A track roller on a small crawler turns on two ball bearings of 25 mm bore, and needs a fixed axle; 800 are wanted a year. Measured from the roller's mid-plane, the bearings fill 40 to 55 mm on each side, and a loose 10 mm spacer follows each. The frame's two walls stand 66.5 from the mid-plane, 5 and 12 mm thick, each with a 13.5 hole for an M12 screw. The roller set must drop in between the walls with 1 mm free at each end, which 1 mm washers then fill. Tightening must not squeeze the bearings. In a bump one roller takes 12 kN. The customer's workshop will change the bearings.

The length settles how the joint works. Bearings and spacers stack up to 130 mm, so I make the axle 131: the screws clamp it against the washers and walls, and the bearings keep 0.5 mm of float at each end. The 133 mm frame then leaves the 1 mm a side for dropping it in.

It is a plain C45 bar, faced, then ground to 24.99 so that the bearings slide on by hand. Without shoulders it goes in from either end. Both ends are tapped M12, 24 mm deep, and have a 1 mm chamfer to lead into the bearings.

Each bearing's centre is 18 mm in from the axle's end. With 6 kN on each, the moment is 108 Nm; over the section left around the thread that is about 74 MPa, which C45 carries without heat treatment.

The model, in build123d:

```python
"""Roller spindle."""

import math
from build123d import *

SHIM = 1
ROLLER_W = 110
ROLLER_SPACER = 10
SPINDLE_D = 24.99
SPINDLE_TAP = 24
END_FLOAT = 0.5
FRAME_IN = ROLLER_W / 2 + ROLLER_SPACER + END_FLOAT + SHIM  # half the track frame's inside width; a spindle goes in with room, and is then shimmed to suit


def rounded(corners, closed=True):
    """Lines and arcs through corners (x, y, z) or (x, y, z, radius)."""
    points, ends, edges = [Vector(*c[:3]) for c in corners], [], []
    for k, (c, p) in enumerate(zip(corners, points)):
        if len(c) < 4 or not closed and k in (0, len(points) - 1):
            ends.append((p, None, p))
            continue
        u, v = (points[k - 1] - p).normalized(), (points[(k + 1) % len(points)] - p).normalized()
        half = math.radians(u.get_angle(v)) / 2
        ends.append((p + u * c[3] / math.tan(half), p + (u + v).normalized() * c[3] * (1 / math.sin(half) - 1), p + v * c[3] / math.tan(half)))
    for k, (a, middle, b) in enumerate(ends):
        if middle is not None:
            edges.append(Edge.make_three_point_arc(a, middle, b))
        if (closed or k < len(ends) - 1) and (ends[(k + 1) % len(ends)][0] - b).length > 1e-6:
            edges.append(Edge.make_line(b, ends[(k + 1) % len(ends)][0]))
    return Wire(edges)


def outline(corners, plane=Plane.XY):
    """A face through corners (x, y) or (x, y, radius), looking along the plane's normal."""
    area = sum(a[0] * b[1] - a[1] * b[0] for a, b in zip(corners, corners[1:] + corners[:1]))
    return plane * Face(rounded([(c[0], c[1], 0, *c[2:]) for c in corners[:: 1 if area > 0 else -1]]))


def turned(corners):
    """A half section (radius, z), to be revolved about Z."""
    return outline(corners, Plane.XZ)


def blind_hole(d, depth, z, way):
    """Half section of a tapped hole that starts at z and runs along way, with its drill point."""
    pitch = {8: 1.25, 10: 1.5, 12: 1.75}[d]
    core, end = (d - pitch) / 2, depth + 3 * pitch
    return [(d / 2, z), (d / 2, z + way * depth), (core, z + way * depth), (core, z + way * end), (0, z + way * (end + 0.6 * core))]


d = SPINDLE_D
length = 2 * (FRAME_IN - SHIM)
thread = 12
depth = SPINDLE_TAP

r, half = d / 2, length / 2
end = [*blind_hole(thread, depth, half, -1)[::-1], (r - 1, half), (r, half - 1)]
with BuildPart() as part:
    revolve(turned([*end, *[(x, -z) for x, z in end[::-1]]]), Axis.Z)

result = part.part
```
